- Needed: the wearer-side half of the upper thigh's enclosure on an exoskeleton's right leg, 60 a year.
- Measure from the hip axis: x forward, y up, z outward.
- The outer half meets it at z 83 and ends at y −192.
- Between both halves lies a metal arm. Its four fixing points have their inner faces at z 84, at x ±37, y −96 and −122. M3 screws come from the wearer's side and go on into the outer half.
- The lower thigh's cover, z 26 to 82 and x −44 to 60 at its end, slides in from below when the thigh is set short.
- Two clamp screws at x 0 travel between y −286 and −148. A hex key must reach them from the wearer's side at every setting.
- The wearer's thigh is close by: stay outward of z 15, with no sharp edges.
- It carries no load but knocks and hand pressure.

I make this a tray, open outward at z 83 and downward at y −192. Its flat face stands at z 22.5. With a 2.5 mm wall the inside is at z 25, so the sliding cover at z 26 has 1 mm. The sides are crowned into the face, which leaves no hard edge between them. The key slot, the mouths of the four wells and the lower end are cut through that face. Left square, they would turn sharp edges toward the leg, so they are rounded to 1 mm there. Up the crowned sides, the lower end's outer edges are sanded to the same round.

The fixing points lie about 60 mm deeper than the face. Four wells, 11 mm outside and 7 mm inside, reach down to them; each ends in a 2 mm floor with a 3.4 mm hole. The screw clamps that floor against the arm, so short screws do and their heads stay far from the wearer.

An 18 mm slot rises from the open end to y −139 for the key.

Deep wells in a thin crowned shell suit sintered nylon: it needs no supports, and at this volume no mould. It is built standing up, sanded at the sides of its lower end and then painted.

CAD program (CadQuery, mm):

```python
"""Thigh sleeve right."""

import math
import cadquery as cq

THIGH_RANGE = (370, 490)
WALL = 2.5
LINK_IN = 46
ARM_IN = 84
ARM_EARS = [(x, y) for x in (-37, 37) for y in (-96, -122)]
LID_IN = 83
LID_OUT = 100.5
SEAM = -192
SLEEVE_TOP = -78
SLEEVE_IN = 22.5
THIGH_SLEEVE = [(-60, SLEEVE_TOP, 10, 8), (-46, SEAM - 30, 4, 0), (67, SEAM - 30, 4, 8), (63.5, SLEEVE_TOP, 10, 3)]
THIGH_CLAMPS = [(0, 204), (0, 222)]
KEY_WAY = 18
EDGE_ROUND = 1  # of the edges toward the wearer's leg


def polar(r, angle):
    return r * math.cos(math.radians(angle)), r * math.sin(math.radians(angle))


def outline(corners, z=0):
    """A wire through corners (x, y, radius)."""
    points, count = [cq.Vector(x, y, z) for x, y, _ in corners], len(corners)
    ways = [(points[(k + 1) % count] - points[k]).normalized() for k in range(count)]
    arcs = []
    for k, point in enumerate(points):
        before, after = ways[k - 1], ways[k]
        turn = before.getAngle(after)
        reach = corners[k][2] * math.tan(turn / 2)
        middle = point + (after - before).normalized() * (reach * math.tan(turn / 4))
        arcs.append((point - before * reach, middle, point + after * reach))
    edges = []
    for k, arc in enumerate(arcs):
        edges.append(cq.Edge.makeThreePointArc(*arc))
        edges.append(cq.Edge.makeLine(arc[2], arcs[(k + 1) % count][0]))
    return cq.Wire.assembleEdges(edges)


def inset(corners, by):
    """The corners of an anticlockwise outline whose sides are moved inward, each by its own amount."""
    count, moved = len(corners), []
    ways = [(cq.Vector(*corners[(k + 1) % count][:2]) - cq.Vector(*corners[k][:2])).normalized() for k in range(count)]
    for k, (x, y, r, *_) in enumerate(corners):
        turn = ways[k - 1].cross(ways[k]).z
        shift = (ways[k] * by[k - 1] - ways[k - 1] * by[k]) * (1 / turn)
        moved.append((x + shift.x, y + shift.y, r))
    return moved


def pillow(corners, rim, face, wall=0, fullness=2.6):
    """A crowned solid from its outline at z = rim to a smaller flat face. With wall: the room inside it, open at the rim."""
    way = math.copysign(1, face - rim)
    rim, face, rings = rim - way * bool(wall), face - way * wall, []
    last_across, last_up = (v ** (2 / fullness) for v in polar(1, 82))
    for angle in (0, 10, 24, 40, 56, 70, 82):
        across, up = (v ** (2 / fullness) for v in polar(1, angle))
        leans = [wall + c[3] * (1 - across) / (1 - last_across) for c in corners]
        rings.append(outline(inset(corners, leans), rim + (face - rim) * up / last_up))
    return cq.Workplane(obj=cq.Solid.makeLoft(rings))


def pins(spots, d, start, end):
    """Upright cylinders between two heights."""
    return cq.Workplane("XY", origin=(0, 0, start)).pushPoints(spots).circle(d / 2).extrude(end - start)


def screw_wells(part, spots, face, seat):
    """Wells in an inner cover, down which M3 screws reach a floor that lies on the frame."""
    return (
        part.union(pins(spots, 11, face, seat))
        .cut(pins(spots, 7, face - 30, seat - 2))
        .cut(pins(spots, 3.4, seat - 2, seat))
    )


def make_thigh_sleeve_right():
    """The upper thigh's inner half; the knee shell slides in its open end."""
    sleeve = pillow(THIGH_SLEEVE, LID_IN, SLEEVE_IN, fullness=3)
    sleeve = sleeve.cut(pillow(THIGH_SLEEVE, LID_IN, SLEEVE_IN, WALL, fullness=3))
    lower_end = cq.Workplane("XY", origin=(0, SEAM - 40, 0)).box(160, 40, LID_OUT, centered=(True, False, False))
    sleeve = sleeve.cut(lower_end)
    sleeve = sleeve.cut(thigh_slot(KEY_WAY).extrude(LINK_IN))  # for the key that sets the thigh's length
    sleeve = screw_wells(sleeve, ARM_EARS, SLEEVE_IN + 1, ARM_IN)
    cuts = sleeve.faces("<Z").edges().filter(lambda e: abs(e.Center().x) < 43 and e.Center().y < -90)  # slot, wells and lower end, without the crown's edges
    corners = sleeve.edges("|Z").filter(lambda e: abs(e.Center().y - SEAM) < 0.01)  # where the slot meets the lower end
    return sleeve.newObject(cuts.vals() + corners.vals()).fillet(EDGE_ROUND)  # up the crowned sides, the lower end is sanded round


def thigh_slot(wide):
    """The way that the two clamp screws travel along the upper thigh."""
    (_, low), (_, high) = THIGH_CLAMPS
    low, high = low - THIGH_RANGE[1], high - THIGH_RANGE[0]
    return cq.Workplane("XY", origin=(0, (low + high) / 2, 0)).slot2D(high - low + wide, wide, 90)


result = make_thigh_sleeve_right()
```
